- Covers the outer side of a robot's right knee drive against fingers and dust. It must come off a built leg.
- Datum: the knee's axis and the robot's mid-plane; widths count outward from that plane.
- A separate lid closes the inner side, with its seam at 186 mm.
- Fixing: two M4 threads in a clamp block's outer face at 320 mm, 64 mm ahead, 74.5 and 99.5 mm up.
- The drive's housing reaches 56 mm round the axis and 134 mm up; its electronics reach 349 mm out.
- Two 16 mm rods with 20 mm end washers run up and down at 196 and 282 mm, 68 mm ahead, with a flat scale between them.
- A clamping lever enters from the front at 239 mm, 87 mm up. A brake lever points rearwards at 220 mm, 100 mm up.
- Cables up to 8 mm enter from above. The lower leg's arm, at 231 to 247 mm, swings from 6° ahead to 86° back, and a 6 mm cable goes down beside it at 251 to 258 mm.
- 60 a year; wiped with disinfectant.

Rods, levers, cables and a swinging arm all pass through this shell, from above, below, front and rear. A moulding tool would need three slides, for the clamping lever's hole, the outer rod's hole and the wide end of the cables' way, for 60 pieces a year. Powder printing in PA12 needs no tool and makes the openings for nothing. The surface is filled and painted so that it wipes clean.

It is a cup with 2 mm walls that slides on from outside. Most of it ends at 322 mm, against the clamp block, and only a rounded swell over the electronics goes out to 354 mm.

To come off a built leg, the openings on top for rods, scale and cables run out to the seam. Below, the outer rod has a closed 23 mm hole that lets its 20 mm washer through, so the leg is first drawn long and the clamping lever taken out. The rims of these lower openings are cut square to the slanting wall, which would otherwise end in a feather edge. Two M4 screws hold the cover.

In front of the arm the slanting wall ends 25 mm below the axis, from the seam out to 265 mm. If it ran on down to the bottom, the arm's front edge would close to 11 mm from its rim as the leg straightens, and to 4 mm at the hard stop, where a finger needs 25 mm. Cut back, it leaves 28 mm even at the stop. Between this cut and the outer rod's hole stands a strip 5.5 mm wide, held at both ends.

The scale still makes a trap there. With the thigh at its shortest, the scale's lower end hangs 76 mm below the axis, close beside the arm, whose front edge comes within 12 mm of it at the stop. The scale's designer is asked to end it 40 mm higher, which leaves just over 25 mm.

Behind the arm the opening is still too tight. Its rear rim lies 30 mm above the axis, and with the leg bent to its hard stop, 86° back, the arm comes within 23 mm of it. Before the cover is made, this rim must be cut 4 mm higher, which leaves 26 mm.

The part in FreeCAD (millimetres):

```python
"""Right knee cover."""

import math
import FreeCAD as App
import Part
from FreeCAD import Vector

LEG_U = 239
ROD_DU = 43
ROD_Y = -68
SCALE_DU = 18
BLOCK_Y = (-81, -56)
CLAMP_Z = (52, 122)
CLAMP_U = (175, 320)
COVER_SCREWS_DZ = 12.5
SEAT_U = 292
SHELL_SEAM_U = 186
SHELL_T = 2
BELT_PITCH = 5
WALL, MOTOR_L = 28, 125
PULLEY_TEETH, BELT_TEETH = 30, 70  # both pulleys are the same size
MOTOR_FLOOR = 8
X = Vector(1, 0, 0)
CLEAR = {4: 4.5}


def outline(corners, radius=0):
    """A polygon (x, y) or (x, y, r) with rounded corners."""
    points, arcs = [Vector(c[0], c[1], 0) for c in corners], []
    for k, corner in enumerate(corners):
        p, r = points[k], corner[2] if len(corner) > 2 else radius
        if not r:
            arcs.append((p, p, p))
            continue
        a = (points[k - 1] - p).normalize()
        b = (points[(k + 1) % len(points)] - p).normalize()
        half = a.getAngle(b) / 2
        arcs.append((p + a * (r / math.tan(half)),
                     p + (a + b).normalize() * (r / math.sin(half) - r),
                     p + b * (r / math.tan(half))))
    edges = []
    for (a, m, b), (c, _, _) in zip(arcs, arcs[1:] + arcs[:1]):
        if (a - b).Length > 1e-6:
            edges.append(Part.Arc(a, m, b).toShape())
        if (b - c).Length > 1e-6:
            edges.append(Part.LineSegment(b, c).toShape())
    return Part.Face(Part.Wire(edges))


def disc(d, at):
    return Part.Face(Part.Wire(Part.Circle(Vector(at[0], at[1], 0), Vector(0, 0, 1), d / 2).toShape()))


def oblong(x0, x1, y0, y1, r=0):
    return outline([(x0, y0), (x1, y0), (x1, y1), (x0, y1)], r)


def open_slot(x0, x1, y, width):
    """A slot along x, square at x0 and round about x1."""
    r = width / 2
    a, b, c, d = Vector(x0, y - r, 0), Vector(x1, y - r, 0), Vector(x1, y + r, 0), Vector(x0, y + r, 0)
    return Part.Face(Part.Wire([Part.LineSegment(a, b).toShape(),
                                Part.Arc(b, Vector(x1 + r, y, 0), c).toShape(),
                                Part.LineSegment(c, d).toShape(),
                                Part.LineSegment(d, a).toShape()]))


def prism(face, start, end, along="z"):
    """A sketch drawn in (x, y), (y, z) or (x, z), from start to end along the third axis."""
    turn, way = {"z": (App.Rotation(), Vector(0, 0, 1)),
                 "x": (App.Rotation(Vector(1, 1, 1), 120), Vector(1, 0, 0)),
                 "y": (App.Rotation(Vector(1, 0, 0), 90), Vector(0, 1, 0))}[along]
    placed = face.transformed(App.Placement(way * start, turn).toMatrix())
    return placed.extrude(way * (end - start))


def pillow(face, start, end, edge):
    """A prism along x whose edges are rounded at its far end."""
    body = prism(face, start, end, "x")
    return body.makeFillet(edge, [e for e in body.Edges if abs(e.CenterOfMass.x - end) < 1e-3])


def inset(face, by):
    return face.makeOffset2D(-by) if by else face


COVER_PROFILE = [(-89, 128, 6), (-89, 12, 30), (-58, -64, 22), (63, -64, 52), (63, 140, 20), (-38, 140, 12), (-56, 128, 12)]
CABLE_HOLE = (26, (260, 43))
ROD_WAY, RIM_BEVEL = 23, 0.4  # the way for a rod's end washer, and the bevel that stays inside its rim


def rod_way_faces(by=0):
    return [disc(ROD_WAY - 2 * by, (LEG_U + ROD_DU, ROD_Y)),
            oblong(170 + by, LEG_U - SCALE_DU + 11 - by, ROD_Y - ROD_WAY / 2 + by, ROD_Y + ROD_WAY / 2 - by, 3 - by)]


def rod_ways(cover):
    """Openings along the rods through the slanting wall under the clamp. Their front rims are cut square to that wall, which leaves no feather edge."""
    (top_y, top_z, _), (low_y, low_z, _) = COVER_PROFILE[1:3]
    out = Vector(0, low_z - top_z, top_y - low_y).normalize()
    down = Vector(0, low_y - top_y, low_z - top_z).normalize()
    origin = Vector(0, top_y, top_z) - out * SHELL_T
    a, b = origin - down * 200, origin + down * 200
    wall = Part.Face(Part.makePolygon([a, b, b + X * 400, a + X * 400, a]))
    for way in rod_way_faces():
        cover = cover.cut(prism(way, -80, 30))
    for way in rod_way_faces(RIM_BEVEL):
        rim = prism(way, -80, 30).common(wall).Faces[0]
        cover = cover.cut(rim.extrude(out * (2 * SHELL_T)))
    return cover


def joint_shell():
    """The cup that slides over a knee from outside, with ways for rods, scale, lever and cables.
    Those on top open to the seam, so it comes off a built leg once the link is drawn long and the lever is out."""
    profile, outer = outline(COVER_PROFILE), CLAMP_U[1] + SHELL_T
    bodies = []
    for by in (0, SHELL_T):
        body = pillow(inset(profile, by), SHELL_SEAM_U + 0.2 - by, outer - by, 5 - by)
        bulge = pillow(inset(oblong(-40, 56, -56, 138, 24), by), 300, 354 - by, 13 - by)
        bodies.append(body.fuse(bulge).removeSplitter())
    cover = bodies[0].cut(bodies[1])

    d, (u, y) = CABLE_HOLE
    for face in (open_slot(170, LEG_U + ROD_DU, ROD_Y, 19), disc(d, (u, y)), oblong(170, u, y - 4.5, y + 4.5)):
        cover = cover.cut(prism(face, 70, 150))
    cover = rod_ways(cover)
    clamp_z = sum(CLAMP_Z) / 2
    cover = cover.cut(Part.makeCylinder(17 / 2, 15, Vector(LEG_U, -95, clamp_z), Vector(0, 1, 0)))
    for s in (-1, 1):
        spot = Vector(outer, BLOCK_Y[1] - 8, clamp_z + s * COVER_SCREWS_DZ)
        cover = cover.cut(Part.makeCylinder(CLEAR[4] / 2, SHELL_T, spot, -X))
    return cover


def make_left_knee_cover():
    cover = joint_shell()
    swing = outline([(-80, -80), (-80, -28), (0, 0), (70, 34), (70, -80)])
    cover = cover.cut(prism(swing, 170, 265, "x"))  # the shank's arm and the ankle's cable swing here; at the hard stop the arm stays 28 from the front rim
    lever = SEAT_U + WALL - MOTOR_FLOOR - MOTOR_L + 33
    belt_centres = (BELT_TEETH - PULLEY_TEETH) * BELT_PITCH / 2  # the distance between the pulleys at which the stock belt is taut
    cover = cover.cut(prism(open_slot(170, lever + 8, belt_centres, 11), 55, 70, "y"))  # for the brake's release lever
    return cover.removeSplitter()


piece = make_left_knee_cover()

result = piece.mirror(Vector(0, 0, 0), X)
Part.show(result)
```
